This is the lengthwise member on one side of a massage bed's hidden wooden box. It must carry that side across a gap where the bed has no support from below.

Lengths are from the bed box's middle. Two plywood skins, 44 mm apart, each have a groove 3 mm deep, 22.2 mm wide and 1654 mm long, centred 289 mm from the bed's centre line. Nine cross ribs, 14 mm thick and as high as the grooves allow, stand every 200 mm from −800 to 800 mm. They end 284 mm from the centre line. A metal guard under the bed is held by 3.5 mm screws, which come up through the lower skin and end 14.5 mm above its groove's floor. They stand at −560, −170, 100, 370 and 760 mm.

The supports are 1010 mm apart. A 1500 N sitter on the bed's edge puts about 1790 N on this side. Dry, indoors, 100 a year.

Alone, a bar of this section would see 1790 × 1.01 / 4 = 452 N m at mid-span, or 49 MPa on 22 × 50 mm. That is too much for pine. So the rail works as a web: glued into both grooves, it holds the skins apart and lets them take the bending.

For that, planed pine is enough. It is light, glues well and holds screws. It is sawn to 22 × 50 × 1640 mm, with 0.2 mm of play in the grooves' width for glue.

The inner face has nine housings, 14.2 mm wide and 6 deep, cut over the full height. The ribs' ends sit in them, which locates them and adds glued area. I keep the housings at 6 mm so that 16 mm of wood run on behind each.

Five pilot holes of 2.3 mm, 16 mm deep, meet the guard's screws from below and keep the wood from splitting.

The model, in build123d:

```python
"""Far bed rail. The bed box's middle lies at x = -100, so the brief's lengths are x + 100. y = 0 is the middle of the rail's width, z = 0 its underside, and the inner face looks to -y."""

from collections import namedtuple
from build123d import *

UP, DOWN, HEAD, FOOT, FAR, NEAR = (Vector(v) for v in ((0, 0, 1), (0, 0, -1), (1, 0, 0), (-1, 0, 0), (0, 1, 0), (0, -1, 0)))
STAND = (Align.CENTER, Align.CENTER, Align.MIN)
CAB_Y = 310
PROP_Y = 289
BED_BOARD = 12
BED_RAIL = 22
RIB_T = 14
RIB_H = 50
RIB_X = -100
RIB_PITCH = 200
RIBS = 9
BED_RAIL_L = 1640
RIB_GROOVE = 3
RIB_HOUSING = 6
WOOD_PLAY = 0.2
PAN_L = 25
SLOT_SCREWS = [(x, CAB_Y - PROP_Y) for x in (-660, -270, 0, 270, 660)]
Drilling = namedtuple("Drilling", "at along d depth thread thread_depth pitch sink ream counter", defaults=(0, 0, 0, 0, 0, None))


def drilled(points, along, d, depth, ream=False):
    return [Drilling(Vector(p), Vector(along), d, depth, ream=ream) for p in points]


def drill(holes):
    """Cuts the holes, with their drill points, from the part being built."""
    cutters = []
    for h in holes:
        r = h.d / 2
        mouth = [(r, -0.5)]
        if h.thread:
            entry = [(h.sink / 2 + 0.5, -0.5), (h.thread / 2, (h.sink - h.thread) / 2)] if h.sink else [(h.thread / 2, -0.5)]
            mouth = [*entry, (h.thread / 2, h.thread_depth), (r, h.thread_depth)]
        elif h.counter:
            mouth = [(h.counter[0] / 2, -0.5), (h.counter[0] / 2, h.counter[1]), (r, h.counter[1] + (h.sink and h.sink / 2 - r))]
        elif h.sink:
            mouth = [(h.sink / 2 + 0.5, -0.5), (r, h.sink / 2 - r)]
        rim = Wire.make_polygon([(x, 0, z) for x, z in [(0, -0.5), *mouth, (r, h.depth), (0, h.depth + 0.6 * r)]])
        cutters.append(Plane(h.at, z_dir=h.along) * Solid.revolve(Face(rim), 360, Axis.Z))
    add(cutters, mode=Mode.SUBTRACT)


def rib_places():
    return [RIB_X + RIB_PITCH * (k - (RIBS - 1) / 2) for k in range(RIBS)]


def bed_rail_holes():
    return drilled([(x, 0, 0) for x, _ in SLOT_SCREWS], UP, 2.3, PAN_L - BED_BOARD + RIB_GROOVE)


side = 1

with BuildPart() as rail:
    with Locations((RIB_X, 0, 0)):
        Box(BED_RAIL_L, BED_RAIL, RIB_H, align=STAND)
    with Locations([(x, -side * BED_RAIL / 2, 0) for x in rib_places()]):
        Box(RIB_T + WOOD_PLAY, 2 * RIB_HOUSING, RIB_H, align=STAND, mode=Mode.SUBTRACT)
    drill(bed_rail_holes())

result = rail.part
```
